Needed: 2,000 a year, for the two last joints of a robot arm. There the drive sits sunk in the end of a link, and the ring-shaped opening round its output must be closed to IP54.

Depths count from the link's end face.
- Link: a machined bore of 75 mm diameter.
- Drive body: 54 mm diameter, fixed; its top face lies 3 mm deep.
- Screw heads between body and bore: their tops are 11 mm deep.
- Output: a smooth rim of 45 mm diameter, from 2 mm deep to 0.7 mm above the end face. It turns at up to 180°/s, greased.
- The next link's face turns 1 mm above the end face and must not be touched.
- Fitted by hand from outside, without adhesive, and removable for service.

The opening is wide, 45 to 75 mm, but only its inner edge moves. One NBR moulding can therefore be a fixed plug with a lip.

The plug is held on two diameters. Outside it measures 75.4 to 75.6 mm for the 75 mm bore. Inside it is 52.8 mm where it grips the 54 mm drive body. A ledge rests on the body's top face and sets the depth, so the fitter simply pushes until it stops. The underside ends 6 mm deep, 5 mm clear of the screw heads.

From the ledge a thin lip slopes inward and up to the output. Its free edge is moulded 43.5 mm across and comes to 44.5 mm once fitted, 0.25 mm a side under the rim. It points outward, so a splash presses it down onto the rim.

The drive body stretches the ring beside the lip from 52.8 to 54 mm, and the lip opens with it to about 43.5 × 54 / 52.8 = 44.5 mm. Moulded at 44.5 mm, it would open to about 45.5 mm, 0.25 mm a side clear of the rim, and the opening wouldn't be closed to IP54.

The top ends flush with the link, which leaves 1 mm to the turning face. Over the lip about 0.5 mm is left, as its edge rises when the rim spreads it. The middle is 1.7 mm lower, which leaves a raised outer rim against the bore.

CAD program (build123d, mm):

```python
"""Seam ring 14."""

from types import SimpleNamespace as Sizes
from build123d import *

SEAM = 1
BAND_L = 4.5
EAR_T = 2
HUB_STOP = -4.5
HUB_SHOULDER = 4
READ_AT = 14
SEAL_ROOM = 3
SMALL = dict(kind="small", coil=4, bearing=(15, 24, 5), bearing_no=6802, tube_bearing=(10, 15, 4), tube_bearing_no=6700, tube_bore=8.5, hexagon=13, tail=13,
             brake=38, rings=(15, 29, 30, 43), tracks=((2, 32), (1.28, 32)), readers_at=270, pilot=25, mount_t=3, flange_t=3, floor_t=5, dowel_l=10, keeper_l=8)


def joint_sizes(**given):
    """A joint's sizes, with the heights that follow from them."""
    s = Sizes(**given)
    s.sleeve, s.skirt = s.body + 4, s.od + 2 * SEAL_ROOM
    s.seal = (BAND_L if s.kind == "small" else 0) - s.mount_t
    s.face = s.out_z + s.flange_t
    s.hub_end = s.out_z + 1 - s.gear_l
    s.stack_top = s.hub_end - 1
    s.stack_end = s.stack_top - s.stack
    s.seat_end = s.hub_end + 4 - s.hub_l
    s.wall = s.stack_end - s.coil - 1
    s.back = s.wall - s.bearing[2] - 1.5
    s.brake_end = s.back - s.brake_l
    s.shaft_stop, s.shaft_end = s.brake_end - HUB_STOP, s.brake_end - HUB_SHOULDER + 0.3
    s.board, s.pillar_l = s.brake_end - READ_AT, s.brake_l + READ_AT - EAR_T
    s.tube, s.bore = (s.tube_bearing[0] - 0.02, s.tube_bore), s.tube_bearing[0] + 0.8
    s.roof = s.out_z + 1.5
    s.tube_top, s.tube_end = s.roof + s.tube_bearing[0], s.board - 1
    s.lead_r = s.stator / 2 - 3
    return s


SIZE_14 = joint_sizes(size=14, od=74, ft=7, pcd=64, n=8, m=3, screw_l=16, body=54, depth=26, out_z=19, out_d=45, out_pcd=34, out_n=8, out_m=3, out_l=12,
                      gear_l=52.5, gear_bore=14, shaft=18, hub=27, hub_pcd=20.5, hub_l=14, gear_nm=14, stator=50, air=35, rotor=26, stack=8, motor_nm=0.25, amps=2.4, gauge=22,
                      can=56, pillar_r=24.8, motor_lead=152, drive="Small", board_d=57.4, brake_l=13, brake_nm=0.3, rated=14, peak=28,
                      grams=(493, 142, 74, 83, 33, 75, 10), **SMALL)


def turned(outside, inside=None):
    """A body of revolution about z from the two sides of its section, as rows of (diameter, z) that run the same way."""
    inside = inside or [(0, outside[0][1]), (0, outside[-1][1])]
    with BuildPart() as body:
        with BuildSketch(Plane.XZ):
            Polygon(*[(d / 2, z) for d, z in outside + inside[::-1]], align=None)
        revolve(axis=Axis.Z)
    return body.part


def wrist_seal_profile():
    """The section's lower and upper side, both from the inside outward. The link's end face is at z = 21, and the outside is up.

    The ring is pressed between the drive body (gear) and the link's bore, and its lip runs on the output's rim.
    The drive body stretches the ring, which opens the lip by 1 mm across; the lip is drawn so much smaller.
    """
    s, bore, gear, top = SIZE_14, SIZE_14.od + 1, SIZE_14.out_z - 1, SIZE_14.face - SEAM
    return ([(s.out_d - 1.5, top - 0.6), (s.out_d + 4, gear), (s.body - 1.2, gear), (s.body - 1.2, gear - 2), (s.body, gear - 3),
             (bore - 0.6, gear - 3), (bore + 0.4, gear - 2), (bore + 0.6, top)],
            [(s.out_d - 0.6, top), (s.out_d + 6, gear + 1.3), (bore - 7, gear + 1.3), (bore - 6, top)])


result = turned(*wrist_seal_profile())
```
